Four corner posts join the cradle that carries a 5 kg parcel; 400 a year, one design for all corners. Heights count from the cradle's pivot.

The post stands against the inner face of a side plate, which has screw holes at -95, -85 and -9 mm. The lower two screws also hold a hinge block that brings up to 90 N down at 2 g, the push of the release linkage included. A cross brace screws to the post's outer end face at -19 and +1 mm. On two of the four posts a small switch sits on the face opposite the plate, with M2 screws at -104 and -90.

The parcel slides down past the fourth face, which must lie 10 mm inside the brace. People drop boxes in carelessly from above, so the box must find its way. Stay between -110 and +20 mm.

Ninety newtons is little for any metal post. The real work is holding threads in two directions at exact heights, so I mill it from 6061 and tap it directly, with no loose nuts inside the cradle.

The section is 12 x 10 mm and the length 122 mm, from -108 to +14. Three M3 holes run through the 12 mm toward the side plate, and two cross them through the 10 mm for the brace. Their heights are 10 mm apart where they come close, so they never meet. Two M2 holes take the switch.

All the holes go right through. Turned half round, the same post therefore serves the opposite corner, and the switch can go on any of them. The top of the parcel's face is cut back 5 mm over a height of 9 mm, which leads a misplaced box in.

CAD program (build123d, mm):

```python
"""Parcel guide. Corner post; the parcel slides down its face at -y."""

from build123d import *

SIDES = (-1, 1)
CHEEK_TOP = 14
CHEEK_FOOT = -108
GUIDE_W = 12
GUIDE_T = 10
GUIDE_SCREW_Z = (-95, -85, -9)
BRACE_SCREW_Z = (-19, 1)
SENSOR_PITCH = 14
SENSOR_Z = -97


def rod(d, z0, z1, mode=Mode.ADD):
    with Locations((0, 0, (z0 + z1) / 2)):
        Cylinder(d / 2, abs(z1 - z0), mode=mode)


def bore(d, z0, z1):
    rod(d, z0, z1, Mode.SUBTRACT)


def holes(d, points):
    with Locations(*points):
        Circle(d / 2, mode=Mode.SUBTRACT)


def at(origin, z_dir=(0, 0, 1), x_dir=None):
    return Plane(origin, x_dir=x_dir, z_dir=z_dir).location


GUIDE_SENSOR_Z = [SENSOR_Z + s * SENSOR_PITCH / 2 for s in SIDES]

half = GUIDE_T / 2
with BuildPart() as guide:
    with BuildSketch(Plane.YZ):
        Polygon((-half, CHEEK_FOOT), (half, CHEEK_FOOT), (half, CHEEK_TOP), (0, CHEEK_TOP), (-half, CHEEK_TOP - 9), align=None)
        holes(3, [(0, z) for z in GUIDE_SCREW_Z])
        holes(2, [(0, z) for z in GUIDE_SENSOR_Z])
    extrude(amount=GUIDE_W / 2, both=True)
    with Locations(*(at((0, 0, z), (0, 1, 0)) for z in BRACE_SCREW_Z)):
        bore(3, -half, half)

result = guide.part
```
